For a walking toy squirrel, design the outer shell of the front left leg; an ABS inner shell closes it on a flat plane. Datum is the hip axis on that plane. The inner shell's 8.2 mm bush stands 3.8 mm into this part, and a screw head with an 8 mm washer reaches 5.9 mm in. In the paw, 6 mm ahead and 41.35 mm below the hip, a roller 14 mm across and 5 mm wide turns on a 2 x 10 mm pin centred on the plane; it must touch the floor, 48.35 mm below. A pawl turns on a like pin straight under the hip, 33.15 mm down, and may lift only 15 degrees. The leg rocks 11.5 degrees each way. A child may pull it outward, or pull the roller's pin forward, with 90 N. 100,000 a year.

This shell goes on last and covers the hip screw, so it can't have a screw of its own in sight. I cement it to the inner shell's rim and bush. The bush sits 3.2 mm deep in a collar here: 90 N over 3.14 x 8.2 x 3.2 = 82 mm2 is 1.1 MPa, before the rim helps. The collar's bore also clears the washer.

Each paw pin ends in a seat 2.5 mm deep. It holds 2.3 mm of the pin, so half of a 90 N pull on the roller's pin presses with 45 / (2 x 2.3) = 10 MPa, fine for ABS. A round 15 mm pocket frees the roller, which stands out through the sole. A 2 mm post stops the pawl, so it can't fall over when the toy is turned upside down.

The shell is moulded in ABS, with a 1 mm wall, and all its posts and bores draw square to the closing plane. Grooves 0.45 mm deep mark the toes. The one 7 mm out from the closing plane couldn't leave the mould if it were plain round: round the front of the paw its outer flank would hook about 0.2 mm behind the skin. So that flank runs straight out along the draw, with 1 degree of draft, until it meets the skin; this widens the groove by less than 1 mm.

The model, in CadQuery:

```python
"""Front left leg."""

from math import cos, pi, radians, sin, tan
import cadquery as cq

WALL, RIB, DRAFT = 1.0, 1.0, 0.6
SUNK = 0.6  # a shell's widest line lies this far past its parting, which gives the rim its draft
PLAY, LEAD = 0.1, 0.3  # between a moulding and its seat, a side; a hole's lead-in
PIN, SLIP = 2.0, 0.05  # ISO 2338 pins, and the play in their holes
RISE = 2  # the rollers carry the whole body this much higher than the heights below
FUR_ROUND, FUR_HIGH = 2.5, 0.5  # a lock of fur
MODULE = 0.5
PINION = 10
IDLER = 35
CRANK_GEAR = 30
IDLER_X = MODULE * (PINION + IDLER) / 2
CRANK_X = IDLER_X + MODULE * (IDLER + CRANK_GEAR) / 2
REAR_CRANK, TRAIN_TILT = (26.5, 50.6), 6
FRONT_CRANK = (REAR_CRANK[0] - 2 * CRANK_X * cos(radians(TRAIN_TILT)), REAR_CRANK[1] + 2 * CRANK_X * sin(radians(TRAIN_TILT)))
ROLLER_PIN = 10
PIN_END = 0.4
ROCKER = 10
RUN = 0.2
HIP = (FRONT_CRANK[0], FRONT_CRANK[1] - ROCKER)
ROWS = ((-37, 61, -17, 60, 9), (-45, 49, -12, 49, 15), (-39, 35, -14, 33, 15), (-37, 23, -22, 19, 12), (-40, 18, -27, 2, 13), (-47, 16, -40, 1.5, 14), (-54, 12, -53, 3, 10))
TOES = ((-52, 2), (-55, 7), (-51, 13), (-43, 17))
FUR = (((-32, 36.5, 13), (-33, 32.5, 12), (-35, 29, 11)), ((-28, 36, 14), (-29, 31, 13), (-31, 27, 12)), ((-24, 34, 14), (-25, 31, 13), (-27, 28, 13)))
LOCKS = (((-21, 45, 12), (-18, 43, 9), (-16, 40.5, 5)), ((-22, 41, 12), (-19, 39, 9), (-17.5, 36, 5)), ((-21, 35, 10), (-21, 30, 8), (-22.5, 25, 6)))
LEG_FULL, TOE, TOE_DEEP = 0.05, 7, 0.45
TOE_DRAFT = 1  # of the outer flank of the groove that lies TOE out from the parting
BUSH = 8.2
ROLLER_AHEAD = 6  # of its hip, alike in all paws, so that all four stay on the floor; the rear one lies before the heel
TYRE = (10, 2)
ROLLER_WIDE = 5
ROLLER = TYRE[0] + 2 * TYRE[1]
PAW_GAP, PIN_SEAT = ROLLER_WIDE / 2 + RUN, (ROLLER_PIN + PIN_END) / 2  # from a leg's parting
PAWL_AT = (6, 8.2)
PAWL_BACK = 1.4
PAWL_LIFT = 15
PAWL_STOP = 2


def faired(rows, s):
    """The row at s, 0 to 1, on the cubic spline that the rows guide."""
    spans = len(rows) - 3
    k = min(max(int(s * spans), 0), spans - 1)
    t = s * spans - k
    weights = ((1 - t) ** 3, 3 * t**3 - 6 * t**2 + 4, -3 * t**3 + 3 * t**2 + 3 * t + 1, t**3)
    return [sum(w * v for w, v in zip(weights, column)) / 6 for column in zip(*rows[k:k + 4])]


def capped(rows):
    """The rows with a round end beyond the first and the last."""
    def end(row, inner):
        xa, ya, xb, yb, deep = row
        out = cq.Vector(yb - ya, xa - xb, 0) * 0.12
        middle = cq.Vector(xa + xb, ya + yb, 0) * 0.5
        inward = cq.Vector(inner[0] + inner[2], inner[1] + inner[3], 0) * 0.5
        tip = middle + out * (1 if out.dot(middle - inward) > 0 else -1)
        return (xb, yb, xa, ya, -deep), (tip.x, tip.y, tip.x, tip.y, 0)
    return (*end(rows[0], rows[1]), *rows, *end(rows[-1], rows[-2])[::-1])


def spot(rows, full, s, t, inset=0.0):
    """The point at s along the rows and at the angle t over the rung, inset from the surface."""
    ends = capped(rows)

    def at(s, t):
        xa, ya, xb, yb, deep = faired(ends, s)
        swell = 1 + full * sin(2 * t) ** 2
        return cq.Vector(xa + xb + (xa - xb) * cos(t) * swell, ya + yb + (ya - yb) * cos(t) * swell, 2 * deep * sin(t) * swell) * 0.5

    def normal(s, t, step=1e-3):
        return (at(s + step, t) - at(s - step, t)).cross(at(s, t + step) - at(s, t - step)).normalized()
    if not inset:
        return at(s, t)
    outward = 1 if normal(0.5, pi / 2).z > 0 else -1
    return at(s, t) - normal(min(max(s, 0.002), 0.998), pi / 2 if s in (0, 1) else t) * (inset * outward)


def stations(rows, steps=4):
    count = (len(rows) + 1) * steps
    return [k / count for k in range(1, count)]


def hoop(at):
    """A closed curve through the points at all angles."""
    angles = [pi * k / 12 for k in range(25)]
    way = (at(0.01) - at(-0.01)) * (1 / 0.02)
    return cq.Wire.assembleEdges([cq.Edge.makeSpline([at(t) for t in angles], tangents=[way, way], parameters=angles, scale=False)])


def skin(rows, full, inset=0.0, blunt=0.002):
    """A body, lofted through hoops around its rungs; its widest line lies a little past the parting."""
    def point(s, t):
        return spot(rows, full, s, t, inset) - cq.Vector(0, 0, SUNK)

    def tip(s, near):
        """A tiny flat hoop at an end, past the parting."""
        middle = cq.Vector(point(s, 0).x, point(s, 0).y, -SUNK)
        across = (point(near, 0) - point(near, pi)) * (blunt / 2)
        up = cq.Vector(0, 0, (point(near, pi / 2).z + SUNK) * blunt)
        return hoop(lambda t: middle + across * cos(t) + up * sin(t))

    places = stations(rows)
    hoops = [hoop(lambda t: point(s, t)) for s in places]
    return cq.Solid.makeLoft([tip(0, places[0]), *hoops, tip(1, places[-1])])


def drawn_section(at, way, radius, draft, high=4):
    """A groove's section that leaves the mould: round below, and straight out along Z above. The skin lies to the right of the way."""
    up = cq.Vector(0, 0, 1)
    right = way.cross(up).normalized()
    inner, outer = at + right * radius, at - right * radius
    corners = (inner, inner + up * high + right * (high * tan(radians(draft))), outer + up * high, outer)
    return cq.Wire.assembleEdges([
        cq.Edge.makeThreePointArc(outer, at - up * radius, inner),
        *(cq.Edge.makeLine(a, b) for a, b in zip(corners, corners[1:])),
    ])


def nearest(face, point):
    """The face's point that is nearest to the given one, and the normal there."""
    def gap(p):
        return face.distance(cq.Vertex.makeVertex(p.x, p.y, p.z))

    normal, away = face.normalAt(point), gap(point)
    return min((point + normal * away, point - normal * away), key=gap), normal


def stroke(body, points, radius, rise, draft=0.0):
    """A round bar that follows the skin past the points and fades out at both ends: a lock of fur if rise is positive, else a groove."""
    face = max(body.Faces(), key=lambda f: f.Area())
    guide, path = cq.Edge.makeSpline([cq.Vector(*p) for p in points]), []
    for k in range(7):
        on, normal = nearest(face, guide.positionAt(k / 6))
        high = abs(rise) * (1.25 * (1 - (k / 3 - 1) ** 2) - 0.25)
        path.append(on + normal * ((high - radius) * (1 if rise > 0 else -1)))
    spine = cq.Edge.makeSpline(path)
    if draft:  # a groove on a steep skin, whose outer flank would hook behind it
        return cq.Solid.makeLoft([drawn_section(spine.positionAt(k / 12), spine.tangentAt(k / 12), radius, draft) for k in range(13)])
    start = cq.Plane(path[0], path[0] - nearest(face, path[0])[0], spine.tangentAt(0))
    return cq.Workplane(start).circle(radius).sweep(cq.Wire.assembleEdges([spine]), transition="transformed", clean=False).val()


def post(at, d, z0, z1, draft=DRAFT):
    """A round post that widens from z0 to z1."""
    high = abs(z1 - z0)
    foot = cq.Vector(at[0], at[1], min(z0, z1))
    if not draft:
        return cq.Solid.makeCylinder(d / 2, high, foot)
    radii = (d / 2, d / 2 + high * tan(radians(draft)))
    low, top = radii if z1 > z0 else radii[::-1]
    return cq.Solid.makeCone(low, top, high, foot)


def deep_bore(part, at, d, z0, z1, seat=0.0):
    """A drafted hole from its mouth at z0, with a lead-in. It may begin as a plain seat, which ends in a shoulder."""
    start = z0 + seat
    part = part.cut(post(at, d - 0.5 * bool(seat) - 2 * (z1 - start) * tan(radians(DRAFT)), z1, start))
    if seat:
        part = part.cut(post(at, d, z0, start, draft=0))
    return part.cut(post(at, d - 0.2, z0 + LEAD + 0.1, z0, draft=45))


def under(top, size=300):
    """All that lies under a height."""
    return cq.Workplane(origin=(0, 0, top - size / 5)).box(size, size, size / 5, centered=(True, True, False))


def shell(body, room, fittings):
    """The body less its room, which is open at the parting; the fittings stand in the room."""
    air = cq.Workplane(obj=room).union(under(0)).cut(fittings)
    return cq.Workplane(obj=body).union(under(-SUNK / 2, 290)).cut(air)


def from_hip(line):
    return [(a - HIP[0], b - HIP[1], out) for a, b, out in line]


def paw_pins():
    """Where the roller and its pawl turn."""
    x, z = -ROLLER_AHEAD, ROLLER / 2 - RISE - HIP[1]
    return (x, z), (x + PAWL_AT[0], z + PAWL_AT[1])


def toe_groove(body, out=0.1, draft=0.0):
    """The groove between two toes, this far out from the parting."""
    return stroke(body, from_hip([(a, b, out) for a, b in TOES]), 1.0, -TOE_DEEP, draft=draft)


def make_leg():
    """The outer shell. It goes on last, over the hip's screw, and is cemented to the inner shell's rim and bush."""
    x, z = HIP
    rows = tuple((xa - x, za - z, xb - x, zb - z, deep) for xa, za, xb, zb, deep in ROWS)
    body = skin(rows, LEG_FULL)
    roller, pawl = paw_pins()

    fittings = cq.Workplane(obj=post((0, 0), BUSH + PLAY + 2 * RIB, 2 * LEAD, 16))
    fittings = deep_bore(fittings, (0, 0), BUSH + 2 * PLAY, 2 * LEAD, 16)
    # keeps the pawl from falling over when the toy is turned up
    stop = cq.Location((*pawl, 0), (0, 0, 1), -PAWL_LIFT) * cq.Location((1.5 - PAWL_AT[0], PAWL_BACK + PAWL_STOP / 2, 0))
    fittings = fittings.union(cq.Workplane(obj=post(stop.toTuple()[0], PAWL_STOP, 0, 16)))
    for at in (roller, pawl):
        fittings = fittings.union(cq.Workplane(obj=post(at, PIN + 2 * RIB, PAW_GAP, 16)))
        fittings = deep_bore(fittings, at, PIN + SLIP, PAW_GAP, 16, PIN_SEAT - PAW_GAP)

    furred = body.fuse(*(stroke(body, from_hip(line), FUR_ROUND, FUR_HIGH) for line in LOCKS)).clean()
    leg = shell(furred, skin(rows, LEG_FULL, WALL), fittings)
    leg = leg.cut(post(roller, ROLLER + 1, PAW_GAP, -1))
    leg = leg.cut(toe_groove(body)).cut(toe_groove(body, TOE, draft=TOE_DRAFT))
    for line in FUR:
        leg = leg.cut(stroke(body, from_hip(line), 1.2, -0.3))
    return leg


result = make_leg()
```
